This part is half the roof over a toy robot's wrist drive, and it also steadies the wrist's worm. Datum: middle of the half roof's length, on the drive's centre plane, at the top face of the bricks below. x runs along the drive, y outward, z up.

It presses onto a row of studs, 4.88 mm across and 1.7 mm high, at y = 12 and x = ±4, ±12 and so on to ±36. One more stud stands at x = 44 or -44, since the same piece serves left and right. At its front end, x = ±44, a connector block is fixed by a system pin (4.9 mm hole, 6.2 mm collar recess 0.8 mm deep) on an axis at y = 4, z = 4. The worm can push that block sideways with up to 15 N, shared with two uprights. Gears turn beyond y = 24.1. Indoors, dry; two a year.

I print this in resin, because two pieces don't pay for a mould and the stud grip needs fine faces. It is a shell 87.8 mm long, 23.8 mm wide and 12 mm high, with 1.2 mm walls and an 8 mm radius on the outer shoulder. It ends at y = 23.9, just clear of the gears.

Underneath, two ribs 4.8 mm apart grip the 4.88 mm studs, with 3.2 mm posts between the middle ones. A 2 mm high notch in each end wall lets the odd stud at ±44 through.

The connector's pin needs more than a thin wall. Each end has a 6.9 mm deep block round the hole, so the pin's lip catches behind it and the side load spreads into the shell. Both ends are alike, so one shape serves both sides. The pin holes are reamed after printing. Two sunk pin holes also go through the top.

CAD program (OpenSCAD, mm):

```openscad
// Curved panel 3x11.

$fn = 96;

PITCH = 8;
PLAY = 0.2;  // an element is this much short of its pitches
THICK = PITCH - PLAY;
BRICK_WALL = 1.5;
SOCKET_H = 2;
POST_D = 3.2;
TUBE_D = 6.5;
HOLE_D = 4.9;
RECESS_D = 6.2;
RECESS_H = 0.8;
WALL = 1.2;
PANEL_L = 11;
PANEL_PIN_X = 4 * PITCH;
PANEL_PIN_Y = 2 * PITCH;
PANEL_RIM = THICK - RECESS_H - PLAY / 2;
CROWN_W = 3 * PITCH;
CROWN_H = 1.5 * PITCH;
CROWN_R = PITCH;
NOSE_Y = 1.5 * PITCH;
SIDES = [-1, 1];
eps = 0.01;

length = PANEL_L * PITCH - PLAY;
floor_z = CROWN_H - 2 * RECESS_H;
face_holes = [for (side = SIDES) [side * PANEL_PIN_X, PANEL_PIN_Y]];

// A pin hole through a rim, recessed at its +Z mouth only: the pin's lip catches behind the rim.
module rim_hole() {
    face = THICK / 2;
    ledge = face - RECESS_H;
    rotate_extrude()
        polygon([
            [0, face + eps], [RECESS_D / 2, face + eps], [RECESS_D / 2, ledge],
            [HOLE_D / 2, ledge], [HOLE_D / 2, -ledge], [0, -ledge]
        ]);
}

// Across a curved panel: a flat top and a round shoulder. With less = its wall, its inside.
// The section starts at z = bottom.
module crown_section(less = 0, bottom = 0) {
    near = PLAY / 2 + less;
    far = CROWN_W - PLAY / 2 - less;
    top = CROWN_H - less;
    r = CROWN_R - less;
    polygon(concat(
        [[near, bottom], [far, bottom]],
        [for (a = [0 : 3.75 : 90]) [far - r + r * cos(a), top - r + r * sin(a)]],
        [[near, top]]
    ));
}

module along_x(l) {
    rotate([90, 0, 90])
        linear_extrude(l, center = true)
            children();
}

// the underside
module hollow() {
    difference() {
        along_x(length - 2 * WALL) crown_section(WALL, -eps);

        translate([0, 0, -2 * eps])
            linear_extrude(CROWN_H) {
                // the channel that grips a row of studs
                for (side = SIDES)
                    translate([0, NOSE_Y + side * (THICK - 2 * BRICK_WALL + WALL) / 2])
                        square([length, WALL], center = true);
                for (i = [0 : PANEL_L - 5])
                    translate([(i - (PANEL_L - 5) / 2) * PITCH, NOSE_Y])
                        circle(d = POST_D);
                for (p = face_holes)
                    translate(p) circle(d = TUBE_D);
                // the rims at the ends
                for (side = SIDES)
                    translate([side * (length - PANEL_RIM) / 2 - PANEL_RIM / 2, 0])
                        square([PANEL_RIM, PITCH + WALL]);
            }

        for (p = face_holes)
            translate([p[0], p[1], floor_z - WALL])
                cylinder(r = RECESS_D / 2 + WALL, h = PITCH);
    }
}

// A shell, open underneath, with its shoulder toward +Y: two sunk holes through the face,
// one in each end, and a channel underneath that grips a row of studs.
module curved_panel() {
    difference() {
        along_x(length) crown_section();
        hollow();

        for (side = SIDES)
            translate([side * (length - WALL) / 2, NOSE_Y, (SOCKET_H - eps) / 2])
                cube([WALL + 2 * eps, THICK - 2 * BRICK_WALL, SOCKET_H + eps], center = true);

        for (p = face_holes) {
            translate([p[0], p[1], floor_z])
                cylinder(d = RECESS_D, h = PITCH);
            translate([p[0], p[1], -eps])
                cylinder(d = HOLE_D, h = floor_z + 2 * eps);
        }

        for (side = SIDES)
            translate([side * (PANEL_PIN_X + PITCH), PITCH / 2, PITCH / 2])
                rotate([0, side * 90, 0])
                    rim_hole();
    }
}

curved_panel();
```
